Design the rear half of the upper arm's cover. Take the elbow axis as x, with y back and z up the arm.

The arm is 56 mm round, about a line at y = 10, and the front half meets yours on that plane. Two 2.9 mm tapping screws join the halves. Inside runs a metal bar, 25 mm wide, whose rear face is at y = 24 and has one M3 thread at z = 45. At the top, z = 69, the bar ends in a 40 mm round pad that a coupling sits on, so the pad must stay open. Below is the elbow's clamp, 31 mm in radius about the elbow axis.

The cover carries no load except knocks, and has to come off for repairs. Both arms use the same part: 200 a year.

What is left between coupling and elbow is a half cylinder about 43 mm high. I give it a 2.2 mm wall and print it in PA12, which needs no tool and survives knocks.

The lower edge lies at z = 26. Toward the seam, where the elbow's clamp reaches higher, it is cut back to a 31.6 mm radius, which leaves 0.6 mm. In the top wall a 40.6 mm opening lets the pad come up level with the cover.

One M3 screw at z = 45 holds the cover to the bar. It goes through a 9 mm post that rests on the bar's rear face, so tightening it doesn't bend the wall.

The joining screws sit at x = ±18.5, z = 50, either side of the bar. They go in from behind, down 6.4 mm wells, with 3 mm of plastic under their heads. All three screws are reached from the back, and the front of the arm stays plain. The part is symmetrical, so it fits both arms.

The part in build123d (millimetres):

```python
"""Arm back."""

from functools import cache
from types import SimpleNamespace as Sizes
from build123d import *

UPPER_ARM = 174
ELBOW_FORWARD = 10
EIGHT = (15, 45, 135, 165, 195, 225, 315, 345)
SMALL = Sizes(name="Small", d=56, length=56, race=(35, 46, 5), sealed=False, race_at=4.5, longer=0, gear_d=43, module=0.5, suns=(12, 24), faces=(3, 6.5), wall_at=23,
              stator_d=43, stator_bore=23, stack=15, end_turns=1.5, web=1, nose=8, mouth=21,
              circle=26, screw=3, bolts=EIGHT, pilot=10, pin_at=19, carrier_circle=16.4, carrier_screw=2.5, carrier_screw_l=10,
              ear=30.5, ear_w=33.5, seat=10, ring=31, band=25, wide=40, wide_ring=31, clamp_screw_l=16,
              hub=6.5, hub_seat=3.4, hub_d=36, rim_d=41, rim=2, collar_d=56, collar_ear=24.5, collar_seat=6.5, collar_screw_l=12, hub_screw_l=8, hub_dowel_l=12,
              rated=16, peak=47, speed=1200, amps=20)
SHOULDER_HANGER = Sizes(drive=SMALL, offset=28, crown=8, edge=3, half=25, flank=11, reach=92, top=36, start=7, band=49, cap_start=7, cap=40, seat=4, screw_l=10)
ELBOW_HANGER = Sizes(drive=SMALL, offset=23.5, crown=9.5, edge=3.5, half=28, flank=11, reach=92, top=35.5, start=7, band=25, cap_start=7, cap=25, seat=4, screw_l=10)
ARM_TOP = UPPER_ARM - SHOULDER_HANGER.reach - 2 * SMALL.hub
ARM_PAD_D = 40
ARM_BEAM = (-2, 24)
ARM_NOTCH = [(-6, 46.5), (-30, 67.5), (-30, 17.5)]  # room for the folded forearm
WALL = 2.2
SEAM = 0.3
POST_D = 9
TIE_SEAT = 3
X, Y, Z = Vector(1, 0, 0), Vector(0, 1, 0), Vector(0, 0, 1)
BELOW = (Align.CENTER, Align.CENTER, Align.MAX)


def spot(x, y, z, out):
    """A screw's place: the middle of the face under its head, and the way its head looks."""
    return Location(Plane((x, y, z), z_dir=out))


def frame(origin, out, up):
    """A face's frame: z points along `out`, y along `up`."""
    return Location(Plane(origin, x_dir=up.cross(out), z_dir=out))


ARM_PAD = frame((0, ELBOW_FORWARD, ARM_TOP), Z, X)
ARM_TIES = [spot(x, ELBOW_FORWARD + TIE_SEAT, 50, Y) for x in (-18.5, 18.5)]
ARM_MOUNTS = [spot(0, ARM_BEAM[1] + TIE_SEAT, 45, Y)]


def holes(spots, d, depth, start=0):
    with Locations(*[s * Pos(0, 0, -start) for s in spots]):
        Cylinder(d / 2, depth, align=BELOW, mode=Mode.SUBTRACT)


def block(xs, ys, zs, mode=Mode.ADD):
    with Locations((sum(xs) / 2, sum(ys) / 2, sum(zs) / 2)):
        Box(abs(xs[1] - xs[0]), abs(ys[1] - ys[0]), abs(zs[1] - zs[0]), mode=mode)


def prism(sketch, plane, start, end, mode=Mode.ADD):
    extrude(plane.offset(start) * sketch, end - start, dir=plane.z_dir, mode=mode)


def outline(points, radius=0):
    turn = sum(a[0] * b[1] - a[1] * b[0] for a, b in zip(points, points[1:] + points[:1]))
    with BuildSketch(mode=Mode.PRIVATE) as sketch:
        Polygon(*(points if turn > 0 else points[::-1]), align=None)
        if radius:
            fillet(sketch.vertices(), radius)
    return sketch.sketch


def disc(radius, u=0, v=0):
    with BuildSketch(mode=Mode.PRIVATE) as sketch:
        with Locations((u, v)):
            Circle(radius)
    return sketch.sketch


def span(size, middle=0):
    return middle - size / 2, middle + size / 2


def less_posts(room, ties=(), mounts=()):
    """A shell's room, less the posts for its screws."""
    with BuildPart(mode=Mode.PRIVATE) as part:
        add(room)
        if ties:
            holes(ties, POST_D, 200, -100)
        if mounts:
            holes(mounts, POST_D, 100, TIE_SEAT - 100)
    return part.part


def tie_holes(ties):
    holes(ties, 6.4, 100, -100)
    holes(ties, 3.2, TIE_SEAT)
    holes(ties, 2.3, 11)


def mount_holes(mounts):
    holes(mounts, 6.4, 100, -100)
    holes(mounts, 3.4, TIE_SEAT + 1)


@cache
def arm_shell():
    radius, low = SMALL.d / 2, 26
    with BuildPart(mode=Mode.PRIVATE) as room:
        prism(disc(radius - WALL, 0, ELBOW_FORWARD), Plane.XY, low, ARM_TOP - WALL)
        prism(outline([(y + 1.4 * WALL, z) for y, z in ARM_NOTCH]), Plane.YZ, -40, 40, Mode.SUBTRACT)
    with BuildPart(mode=Mode.PRIVATE) as part:
        prism(disc(radius, 0, ELBOW_FORWARD), Plane.XY, low, ARM_TOP)
        prism(outline(ARM_NOTCH, 2), Plane.YZ, -40, 40, Mode.SUBTRACT)
        add(less_posts(room.part, ARM_TIES, ARM_MOUNTS), mode=Mode.SUBTRACT)
        holes([ARM_PAD], ARM_PAD_D + 2 * SEAM, 5)
        prism(disc(SMALL.ring + 0.6), Plane.YZ, -40, 40, Mode.SUBTRACT)
        for s in (1, -1):
            block((s * (ELBOW_HANGER.offset - 0.5), s * 40), (-30, ELBOW_FORWARD), (0, 43), Mode.SUBTRACT)
        tie_holes(ARM_TIES)
        mount_holes(ARM_MOUNTS)
    return part.part


whole = arm_shell()
side = 1
y = ELBOW_FORWARD

with BuildPart() as part:
    add(whole)
    block(span(400), (y, y - side * 200), span(900), Mode.SUBTRACT)

result = part.part
```
